Needed: 400,000 small gears a year, to take the power off a drone's motors at a ratio of 6. The motor's shaft is 1 mm thick, stands 5 mm out of the motor's face, and has ten fine flutes over its last 3.6 mm. Heights count from that face. The mating wheel is acetal, with 54 teeth of module 0.3, a 20° pressure angle, a profile shift of -0.3 and teeth thinned by 0.08 mm for backlash, on centres of 9.5 mm. Its teeth lie between 1.9 and 3.9 mm, and it may float up by 0.3 mm. The motor is fitted with the gear already on it, through a 4.4 mm hole whose rim ends at 0.9 mm. The gear passes on 1.2 mN·m at 36,000 rpm, and can reach 46,000 rpm unloaded.

A ratio of 6 to 54 teeth means 9 teeth. So few would be badly undercut, so I shift the profile by +0.4. The tips then measure 3.5 mm and pass the 4.4 mm hole.

The gear is 3.4 mm wide and sits from 1.2 to 4.6 mm. It clears the rim below and covers the wheel's teeth at both ends of their float.

The load at the teeth is about 0.9 N, which gives roughly 5 MPa at the root, so plastic is enough. PA6 runs well against acetal and is moulded at little cost.

The bore is 0.95 mm, and the nylon flows into the shaft's flutes as it is pressed on. About 0.58 mm remains between bore and tooth root. Teeth and bore lie in the same mould half, so they run true to each other. A small chamfer leads the shaft in.

The model, in CadQuery:

```python
"""Pinion. z = 0 is its lower end, 1.2 mm above the motor's face."""

import math
import cadquery as cq

MODULE = 0.3
PINION_TEETH = 9
DEDENDUM = 1.4
PINION_FORM = (0.4, 1, 0.02)
MOTOR_SHAFT_D = 1
PINION_GRIP = 0.05
PINION_WIDTH = 3.4


def tan(degrees):
    return math.tan(math.radians(degrees))


def polar(r, degrees):
    return r * math.cos(math.radians(degrees)), r * math.sin(math.radians(degrees))


def teeth(count, shift, addendum, thicker):
    """An involute wheel's outline, 20 degrees, with a tooth on +x."""
    pitch = MODULE * count / 2
    base, tip, root = pitch * math.cos(math.radians(20)), pitch + MODULE * (addendum + shift), pitch - MODULE * (DEDENDUM - shift)
    involute = lambda r: math.tan(a := math.acos(min(base / r, 1))) - a
    half = lambda r: math.degrees((MODULE * (math.pi / 2 + 2 * shift * tan(20)) + thicker) / (2 * pitch) + involute(pitch) - involute(r))
    point = lambda r, side, turn: polar(r, 360 * turn / count + side * half(r))
    start = max(base, root)
    outline = cq.Workplane("XY").moveTo(*point(root, -1, 0))
    for k in range(count):
        if start > root:
            outline = outline.lineTo(*point(start, -1, k))
        outline = (
            outline.threePointArc(point((start + tip) / 2, -1, k), point(tip, -1, k))
            .lineTo(*point(tip, 1, k))
            .threePointArc(point((start + tip) / 2, 1, k), point(start, 1, k))
        )
        if start > root:
            outline = outline.lineTo(*point(root, 1, k))
        outline = outline.lineTo(*point(root, -1, k + 1))
    return outline.close()


pinion = (
    teeth(PINION_TEETH, *PINION_FORM)
    .extrude(PINION_WIDTH)
    .faces(">Z")
    .workplane(origin=(0, 0, 0))
    .hole(MOTOR_SHAFT_D - PINION_GRIP)
)
pinion = pinion.faces("<Z").edges(cq.selectors.NearestToPointSelector((0, 0, 0))).chamfer(0.15)

result = pinion
```
